Two carriages share a track, and customers want to fit a switch of their own on one that notices the other coming close. We supply the thing the switch detects, one on each carriage.

It stands on a steel deck on two M6 threads, 34 mm apart along the track. Their midpoint is 47 mm from the deck's end on one carriage and 43 mm on the other. When the buffers touch, the decks are 40 mm apart, and by then the target must reach at least 20 mm over the other deck. Keep 30 mm free above that deck for the switch's foot, and give a steel face from 50 to 80 mm high, 27 mm to the side of the screw line. No load, but people will brush against it. Forty a year.

The target has to overhang the gap, but its foot may not. I therefore use an L-shaped bracket whose upright runs on past the foot. It is laser-cut from 4 mm S235 and folded once. A 100 N push at the tip of the 84 mm overhang gives about 58 MPa in the blade, so brushing against it does the bracket no harm. It could still hurt the people: laser cutting leaves sharp edges, and a plain outline would give the upright three square corners, two at the blade's free end and one at the top of its other end. All its edges are therefore broken by 0.4 mm and those three corners rounded to a radius of 10 mm, which leaves the face from 50 to 80 mm high at its full length.

The foot is 66 mm long and 40 mm wide, with two 6.6 mm holes, 27 mm from the upright's outer face. The blade is 150 mm long and reaches 117 mm beyond the holes' midpoint. In the less favourable position, 47 mm from the deck's end, that is 30 mm over the other deck when the buffers touch.

The overhanging part starts 36 mm above the deck, which clears the switch's foot, and ends at 90 mm, so the 50 to 80 mm band is covered with some room for adjustment. One shape serves both carriages.

The part in CadQuery (millimetres):

```python
"""Flag."""

import cadquery as cq

CLEAR = {4: 4.5, 6: 6.6, 8: 9, 10: 11, 12: 13.5, 16: 17.5, 20: 22}  # ISO 273
DEBURR = 0.4  # the chamfer on cut edges that a hand meets
SIDES = (-1, 1)
FLAG_L, FLAG_H, FLAG_FOOT, FLAG_FOOT_L, FLAG_RISE, FLAG_T, FLAG_R = 150, 90, 40, 66, 36, 4, 10
FLAG_HOLES = [(-27, s * 17) for s in SIDES]


def bent_angle(foot, height, t, r, length):
    """A bent angle with its outer corner at the origin, the foot along -X and the upright along +Z."""
    return (
        cq.Workplane("XZ")
        .polyline([(0, 0), (-foot, 0), (-foot, t), (-t, t), (-t, height), (0, height)])
        .close()
        .extrude(length / 2, both=True)
        .edges(cq.selectors.NearestToPointSelector((0, 0, 0)))
        .fillet(r + t)
        .edges(cq.selectors.NearestToPointSelector((-t, 0, t)))
        .fillet(r)
    )


upright = cq.Workplane("XY", origin=(-FLAG_T, -FLAG_FOOT_L / 2, FLAG_RISE)).box(
    FLAG_T, FLAG_L, FLAG_H - FLAG_RISE, centered=False
)
flag = bent_angle(FLAG_FOOT, FLAG_H, FLAG_T, FLAG_T, FLAG_FOOT_L).union(upright)

# the upright's three outer corners
flag = (
    flag.edges("|X")
    .filter(lambda e: e.Center().y > FLAG_FOOT_L or e.Center().z > FLAG_H - 1)
    .fillet(FLAG_R)
)

flag = flag.cut(cq.Workplane("XY").pushPoints(FLAG_HOLES).circle(CLEAR[6] / 2).extrude(FLAG_T))

# all edges but the bend's own lines and those across the upright's thickness
flag = (
    flag.edges()
    .filter(
        lambda e: e.Center().x < 1 - FLAG_FOOT
        or (e.Length() > FLAG_T + 0.01 and abs(e.Center().y) > 1)
    )
    .chamfer(DEBURR)
)

result = flag
```
